This seal ships loose with a robot motor. On site the fitter puts it between the motor's connection box and the harness's gland plate, and two M4 screws squeeze it.

Heights count from a ledge under the box face, on which the seal may stand; widths count from the middle. The flat face is 76.9 mm wide up to height 14, then narrows to 59 at its top, at height 34. The cable opening with its chamfer reaches 19.6 to each side, from height 5.9 to 25.1. The screws stand at ±28.5, height 10.5, and must pass inside the seal. The ledge is 6 mm deep.

It has to keep out dust and water jets with only those two screws pulling, on a casing that can reach 100 °C, near oil. 6,000 a year.

Two screws give little force for so long a seam, so the rubber should touch along narrow lines. A groove 1.4 mm wide and 1 deep, set 1.4 in from the edge, leaves two lips on one face. Only the outer one, 1.4 wide, is narrow all round; the inner one is 1.2 wide below, 2.7 at the top and up to 3.8 at the sides. Together they touch on some 680 mm². Two M4 screws give 2.5 kN at 1 N m each, which is 3.7 MPa on average. But they pull some 6 mm below the middle of that area, so under a stiff plate the top edge gets only a third of that, about 1.2 MPa. A strong water jet presses with about 0.1 MPa, so the lips still hold it back there. The other face is plain, which lets the mould part there.

NBR stands the oil, though 100 °C is near its limit. It is compression moulded, 4 mm thick, so it stands within the 6 mm ledge.

The outline is 76.5 wide and 31.5 high, narrowing to 60 at the top before its corners are rounded by 3.5; it stays on the flat face all round.

The inside opening runs from height 4 to 26, clear of the cable opening. It is 64 wide below and 50 above. At the screws' height that puts its edge about half a millimetre outside them, so the screws centre the seal. But they pass through the gland plate inside the seal, which can't stop water that creeps in under their heads. The seal alone therefore doesn't keep out water jets, and the gland plate's designer is asked for an M4 bonded sealing washer under each head: a steel ring with NBR inside, about 7 mm across and 1 thick. The screws must be 1 mm longer for it, to keep their hold in the casing.

The model, in OpenSCAD:

```openscad
// Box gasket.

$fn = 96;

LOOSE_W = 76.5;  // a little narrower than the box's flat face
LOOSE_H = 31.5;
LOOSE_TOP_W = 60;
LOOSE_SIDE = 10;
LOOSE_T = 4;
LOOSE_OPEN_W = 64;  // it stands on the ledge, and the gland plate's screws centre it
LOOSE_OPEN_TOP_W = 50;
LOOSE_OPEN_FROM = 4;
LOOSE_OPEN_TO = 26;
LOOSE_CORNER_R = 3.5;
LOOSE_LIP = 1.4;
LOOSE_GROOVE_W = 1.4;
LOOSE_GROOVE_DEPTH = 1;
LOOSE_OPEN_R = 1.5;
eps = 0.01;

// Upright sides from y0 to side, then tapering to top_w at y1
module tapered(w, top_w, y0, side, y1) {
    polygon([
        [-w / 2, y0], [w / 2, y0], [w / 2, side],
        [top_w / 2, y1], [-top_w / 2, y1], [-w / 2, side]
    ]);
}

module box_gasket_outline(inset = 0) {
    offset(r = LOOSE_CORNER_R - inset)
        offset(delta = -LOOSE_CORNER_R)
            tapered(LOOSE_W, LOOSE_TOP_W, 0, LOOSE_SIDE, LOOSE_H);
}

module opening() {
    offset(r = LOOSE_OPEN_R)
        offset(delta = -LOOSE_OPEN_R)
            tapered(LOOSE_OPEN_W, LOOSE_OPEN_TOP_W, LOOSE_OPEN_FROM, LOOSE_SIDE - 2, LOOSE_OPEN_TO);
}

module gasket() {
    difference() {
        linear_extrude(LOOSE_T)
            difference() {
                box_gasket_outline();
                opening();
            }
        // the groove leaves two sealing lips
        translate([0, 0, LOOSE_T - LOOSE_GROOVE_DEPTH])
            linear_extrude(LOOSE_GROOVE_DEPTH + eps)
                difference() {
                    box_gasket_outline(LOOSE_LIP);
                    box_gasket_outline(LOOSE_LIP + LOOSE_GROOVE_W);
                }
    }
}

gasket();
```
